This part bolts a 5 kg robot arm to a kiosk table and brings in its supply cable. Sizes are from the centre of the table face, z up.

- Table: four M8 threads through a 12 mm plate, at 45° to the x axis, and two 6 mm pins on the y axis, all on a 152 mm circle.
- Base joint above: a socket of 105 mm H6, 11 mm deep, its end face at z = 44, 119 mm across. Twenty M4x12 countersunk screws point inward 6.5 mm above that face, the first 9° from +x. A 3 mm dowel lies on +x.
- Supply socket on the -x side: 26 mm square flange, M3 screws on a 20 mm square, body 16 mm across and 8 mm deep.
- Harness: a grommet for a 14 mm hole behind the socket, and a slack loop inside needing 55 mm radius around z = 17.
- Load: 204 N m, twisting or tilting.
- Indoors, touched by the public; 300 a year.

The shape is a hollow flared skirt with a cable boss on one side. At 300 a year a sand casting in A356 gives that form cheaply, and only the interfaces need machining.

The skirt spreads from 119 mm at the top to 172 mm at the table, which leaves room for the bolts outside the hollow. The bolts sit in 14 mm spot faces over 13 mm of metal, so an M8x25 uses the table's full 12 mm of thread. The flare is about 12 mm thick, but the spot faces cut deep into it, and a sand core can shift by a millimetre or more. So the hollow's radius is only 63 mm at z = 15, which leaves 5.9 mm beside each spot face; a hollow 3 mm wider would leave 2.9 mm. At z = 17 it is still 61.7 mm, and the harness loop needs 55 mm.

On top stands a spigot 10.5 mm long and 0.02 mm under the socket's size. Its wall of about 6 mm takes the M4 threads. I set these 6.4 mm above the shoulder, 0.1 mm lower than the screws, so that tightening pulls the joint down.

The supply socket's axis is at z = 17, which keeps its flange 4 mm off the table. Its 17 mm bore narrows to 14 mm for the grommet. Edges round the sole, the socket face and the four spot faces are broken by 0.4 mm for hands. The spot faces' rims are at their sharpest on the outer side, where the flare is low. At 14 mm across, the spot faces have a wall 1 mm high there, and the 13 mm bolt heads keep 0.5 mm all round; at 15 mm the wall would be less than 0.4 mm high, too low for the break.

The model, in build123d:

```python
"""Foot."""

import math
from functools import cache
from types import SimpleNamespace
from build123d import *

FOOT_HEIGHT = 44  # table to the shoulder that the base joint sits on
FIT = 0.03
SPIGOT_PLAY = 0.02
BOND = 0.05  # glue line of stators, rotors and output encoder rings; stators are cured at 80 C, so that a warm housing doesn't pull on it
SPIGOT_LEAD_IN = 1
EDGE_BREAK = 0.4  # on cut edges that a hand meets
SOCKET_GAP = 0.5
BAND_THICK = 1
JOINT_GAP = 0.7  # between output flange and housing; the lengths that set it add up to 0.3 each way
CORD = 1.5
SLIDE_RING = 1
SEAL_AT = 3
SEAL_SQUEEZE = 0.25
POST = 12
GUARD_HIGH = 12
GUARD_GAP = 0.6
PLATE_THICK = 5.5
STAR_THICK = 1.5
LINING = 0.8
WASHER = 0.8
WASHER_WIDE = 3
WAVE_HIGH = 1.2
WAVE_WIDE = 2.5
WAVE_PLAY = 0.4
CLIP_DEEP = 0.5
RING_WIDE, RING_OVER, RING_UNDER, RING_GAP = 3.3, 1.5, 1.2, 0.4  # encoder rings, over and under their plate; each head is set against a feeler gauge
ENCODER_PLATE = 3
TAIL_WIDE = 4
BOARD = 1.6
DOWEL_D, DOWEL_GRIP = 3, 0.02  # clocks each link to the next: tight in the spigot, and driven through to part them
DOWEL_PLAY, DOWEL_FLOAT = 0.02, 1  # in the socket it lies in a slot along the link, and leaves the seating to the shoulder
DRAW = 0.1
SCREW_SINK = 0.2  # link screws and dowels below their groove's floor
PITCH = {2: 0.4, 3: 0.5, 4: 0.7, 6: 1, 8: 1.25}
CLEAR = {2: 2.4, 3: 3.4, 4: 4.5, 6: 6.6, 8: 8.5}
SUNK_HEAD = 2.24  # ISO 10642: head over thread
HEAVY = SimpleNamespace(name="Heavy", wire=2.2, lane=2.8, hole=14, plug="Main power plug")  # 2 mm2, from the foot to the elbow


def joint_size(**sizes):
    """A joint module along z, cap up and branch along +x, with the heights that follow from its sizes."""
    j = SimpleNamespace(**sizes)
    j.r, j.room = j.d / 2, j.d / 2 - j.wall
    j.groove = j.link - 2 * BAND_THICK
    j.screw_at = j.land + j.band / 2
    j.skirt_bore, j.cup_step = j.gear_flange + 0.6, j.gear_flange
    j.cup_long, j.seal_at = j.skirt - JOINT_GAP, j.skirt + SEAL_AT
    j.seal_floor = j.skirt_bore - 2 * (SLIDE_RING + CORD - SEAL_SQUEEZE)
    j.z_floor = j.spigot_long + SOCKET_GAP - j.out
    j.z_face = j.z_floor + j.floor
    j.z_seat = j.z_face + j.gear_out
    j.z_skirt = j.skirt - j.out
    j.z_gear_back = j.z_seat + j.gear_depth
    j.z_input = j.z_seat + j.gear_input
    j.z_stack = j.z_gear_back + 2 + j.coil
    j.z_relief, j.z_stack_end = j.z_stack - 4, j.z_stack + j.stack
    j.z_plate = j.z_stack_end + j.coil + 4
    j.z_deck = j.z_plate + PLATE_THICK
    j.z_star = j.z_deck + WASHER + LINING
    j.z_clip = j.z_star + STAR_THICK + LINING + WASHER + WAVE_HIGH
    j.z_encoder = j.z_deck + GUARD_HIGH
    j.z_ring = j.z_encoder - RING_UNDER - RING_WIDE
    j.z_tail = j.z_encoder + ENCODER_PLATE + j.tail_lip - TAIL_WIDE
    j.z_hub = j.z_encoder + ENCODER_PLATE + RING_OVER
    j.z_board = j.z_encoder + ENCODER_PLATE + POST
    j.z_boss = j.z_board + BOARD + POST
    j.coil_d = j.stator - 2 * j.stator_rim
    j.coil_bore = j.coil_d + 2
    j.from_front = j.stator < j.gear_body  # the stator goes in through the reducer's bore where it can
    j.pilot = j.coil_bore if j.from_front else j.stator + BOND
    j.plate_r, j.board_r = j.room - 0.4, j.post_r + 4
    j.wave_bore = j.bearing + WAVE_PLAY
    j.wave_outer = j.wave_bore + 2 * WAVE_WIDE
    j.washer = j.bearing + 2 * WASHER_WIDE
    j.clutch, j.clip_bore = j.bearing - FIT, j.bearing - 2 * CLIP_DEEP
    j.guard_r = j.star_r + GUARD_GAP
    j.pin_r = j.guard_r + 0.3  # the wall wraps more than half of the pin
    j.window = j.side.hole
    j.ring_bore = j.bearing + 3
    j.head_r = j.ring / 2 + RING_GAP
    j.lead_r = j.coil_d / 2 - 2
    return j


LARGE = joint_size(
    name="Large", d=120, wall=4, link=119, branch=64, out=76, rim=51, window_at=38,
    top=102, dome=13, corner=12, bead=5.5, strip=56, grooves=15, post_r=51.5, spread=1.5,
    spigot=105, spigot_bore=92, spigot_long=10.5, land=1.4, band=10.2, skirt=15.5, link_screw=(4, 12), link_screws=20,
    # Reducer, motor and all that follows
    gear=25, gear_flange=110, gear_thick=9, gear_circle=102, gear_screw=(4, 16), gear_screws=12, gear_body=90, gear_depth=27.5, gear_out=21,
    gear_input=33.5, gear_bore=29, gear_shaft=35, output=76, output_circle=57, output_screw=(4, 14), output_screws=16, input=42, input_circle=35.5,
    gear_torque=87, rated=140, peak=204, gear_grams=(1366, 420, 195), floor=8.5,
    stator=85, stack=23, coil=5.5, stator_bore=63, stator_rim=2.2, rotor_bore=51, wire=2, torque=2.4, rpm=2600, motor_grams=(291, 170, 191),
    bearing=50, bearing_outer=65, shaft_bore=43, waves=4, wave_thick=0.6, wave_force=105, tail_outer=32, tail_flange=34, tail_lip=1, loop=(25, 30, 14),
    ring=58, star_r=42.5, plate_screw_r=51, tube=27, tube_bore=20, journal=25, hub_screw=3, bar_r=36.5, centre=HEAVY, side=HEAVY, way_r=51,
    sockets={"centre power": (29, 7, 270), "side power": (29, -7, 90), "centre bus": (27, 21, 0), "side bus": (38, 21, 0), "brake": (39, -6.5, 90), "thermistor": (-41, 13, 0)})
INPUT_SCREW = (3, 8)
FOOT_D, FOOT_BOLTS, FOOT_PAD, FOOT_SPOT = 172, 152, 13, 14  # four M8 bolts in spot faces, whose outer wall is just high enough for the edge break
FOOT_FLARE = [(83, 14), (74, 22.5), (64.5, 33)]  # radius, height
FOOT_HOLLOW = [(64, 0), (63, 15), (46.8, 41)]  # leaves 5.9 beside the spot faces, as the core can shift
FOOT_DOWEL, FOOT_DOWEL_DEEP = 6, 9  # two holes on the bolt circle
BOSS_REACH, BOSS_WIDE, BOSS_HIGH, BOSS_ROOT, BOSS_BLEND = 88, 33, 34, 42, 3
INLET_AT = 17
INLET_BORE = 17
INLET_SCREWS = 20
INLET_THICK = 3
INLET_DEEP = 17
UP, DOWN = (Align.CENTER, Align.CENTER, Align.MIN), (Align.CENTER, Align.CENTER, Align.MAX)


def polar(r, angle, z=0):
    return Vector(r * math.cos(math.radians(angle)), r * math.sin(math.radians(angle)), z)


def half_section(points, plane=Plane.XZ):
    """The sketch of a turned shape, from its corners as (radius, height); a third number rounds a corner."""
    with BuildSketch(plane) as sketch:
        with BuildLine():
            Polyline([point[:2] for point in points], close=True)
        make_face()
        for r, z, radius in (point for point in points if len(point) > 2):
            fillet(sketch.vertices().sort_by_distance((r, z, 0))[0], radius)
    return sketch.sketch


@cache
def tapped_hole(m, deep):
    """A blind thread from z = 0 downward, drilled two pitches deeper."""
    with BuildPart() as hole:
        Cylinder(m / 2, deep, align=DOWN)
        Cylinder(round(m - PITCH[m], 1) / 2, deep + 2 * PITCH[m], align=DOWN)
    return hole.part


def thread_depth(screw, grip):
    return screw[1] - grip + 2 * PITCH[screw[0]]


def radial(j, angle):
    """On the groove's floor, z pointing outward."""
    return Location(Plane(polar(j.groove / 2 - SCREW_SINK, angle, j.screw_at), x_dir=(0, 0, 1), z_dir=polar(1, angle)))


def link_screw_places(j, socket=False):
    return [Pos(0, 0, 0 if socket else -DRAW) * radial(j, (k + 0.5) * 360 / j.link_screws) for k in range(j.link_screws)]


def spigot_outline(j):
    r = (j.spigot - SPIGOT_PLAY) / 2
    return [(r, 0), (r, j.spigot_long - SPIGOT_LEAD_IN), (r - SPIGOT_LEAD_IN, j.spigot_long)]


def radial_holes(j, socket):
    m, deep = j.link_screw[0], (j.groove - j.spigot_bore) / 2 + 1
    head, shank = SUNK_HEAD * m / 2, CLEAR[m] / 2 if socket else m / 2
    sunk = [(0, 2), (head + 0.6, 2), (head + 0.6, 0.6), (shank, shank - head)] if socket else [(0, 0), (shank, 0)]
    with BuildPart() as hole:
        revolve(half_section([*sunk, (shank, -deep), (0, -deep)]), Axis.Z)
    with BuildPart() as holes:
        with Locations(*link_screw_places(j, socket)):
            add(hole.part)
        with BuildSketch(Plane(radial(j, 0))):
            SlotCenterToCenter(DOWEL_FLOAT, DOWEL_D + DOWEL_PLAY) if socket else Circle((DOWEL_D - DOWEL_GRIP) / 2)
        extrude(amount=deep, both=True)
    return holes.part


def foot_skin(stock=0):
    top = FOOT_HEIGHT + stock
    with BuildPart() as skin:
        with BuildSketch(Plane.XZ):
            with BuildLine():
                Polyline((LARGE.link / 2, top), (0, top), (0, 0), (FOOT_D / 2, 0), (FOOT_D / 2 - 0.2, 7))
                Spline((FOOT_D / 2 - 0.2, 7), *FOOT_FLARE, (LARGE.link / 2, FOOT_HEIGHT), tangents=((-0.03, 1), (-0.25, 1)))
            make_face()
        revolve(axis=Axis.Z)
        with BuildPart() as boss:  # for the supply cable's socket
            for x, high in ((-LARGE.r + 8, BOSS_ROOT + 1), (-BOSS_REACH, BOSS_HIGH)):
                with BuildSketch(Plane.YZ.offset(x)) as end:
                    Trapezoid(BOSS_WIDE + 2, high, 88, align=(Align.CENTER, Align.MIN))
                    fillet(end.vertices().group_by(Axis.Y)[-1], 3)
            loft()
        fillet([edge for edge in skin.edges(Select.NEW) if edge.center().Z > 1], BOSS_BLEND)
    return skin.part


def foot_hollow():
    top = FOOT_HEIGHT + LARGE.spigot_long
    with BuildSketch(Plane.XZ) as hollow:
        with BuildLine():
            Polyline((0, -5), (FOOT_HOLLOW[0][0] + 0.3, -5), *FOOT_HOLLOW[1:], (LARGE.spigot_bore / 2 - 0.2, top + 5), (0, top + 5), close=True)
        make_face()
        fillet([v for v in hollow.vertices() if 0 < v.Y < top], 8)
    return hollow.sketch


INLET = Plane((-BOSS_REACH, 0, INLET_AT), x_dir=(0, 1, 0), z_dir=(-1, 0, 0))

with BuildPart() as foot:
    add(foot_skin())
    chamfer([edge for axis in (Axis.Z, Axis.X) for edge in foot.faces().sort_by(axis)[0].edges()], EDGE_BREAK)  # round the sole and the socket's face
    with BuildPart(mode=Mode.PRIVATE) as spigot:
        revolve(half_section([(0, 0), *spigot_outline(LARGE), (0, LARGE.spigot_long)]), Axis.Z)
        add(radial_holes(LARGE, socket=False), mode=Mode.SUBTRACT)
    with Locations((0, 0, FOOT_HEIGHT)):
        add(spigot.part)
    revolve(foot_hollow(), Axis.Z, mode=Mode.SUBTRACT)
    with Locations((0, 0, FOOT_PAD)):
        with PolarLocations(FOOT_BOLTS / 2, 4, 45):
            Cylinder(FOOT_SPOT / 2, FOOT_HEIGHT, align=UP, mode=Mode.SUBTRACT)
            Cylinder(CLEAR[8] / 2, FOOT_PAD, align=DOWN, mode=Mode.SUBTRACT)
    flare = foot.faces().filter_by(GeomType.REVOLUTION)[0]
    chamfer([edge for rim in flare.inner_wires() for edge in rim.edges()], EDGE_BREAK)  # round the spot faces
    with PolarLocations(FOOT_BOLTS / 2, 2, 90):
        Cylinder(FOOT_DOWEL / 2, FOOT_DOWEL_DEEP, align=UP, mode=Mode.SUBTRACT)
    with Locations(INLET):
        Cylinder(INLET_BORE / 2, INLET_DEEP, align=DOWN, mode=Mode.SUBTRACT)
        Cylinder(HEAVY.hole / 2, BOSS_REACH - LARGE.spigot_bore / 2, align=DOWN, mode=Mode.SUBTRACT)
        with GridLocations(INLET_SCREWS, INLET_SCREWS, 2, 2):
            add(tapped_hole(3, thread_depth(INPUT_SCREW, INLET_THICK)), mode=Mode.SUBTRACT)

result = foot.part
```
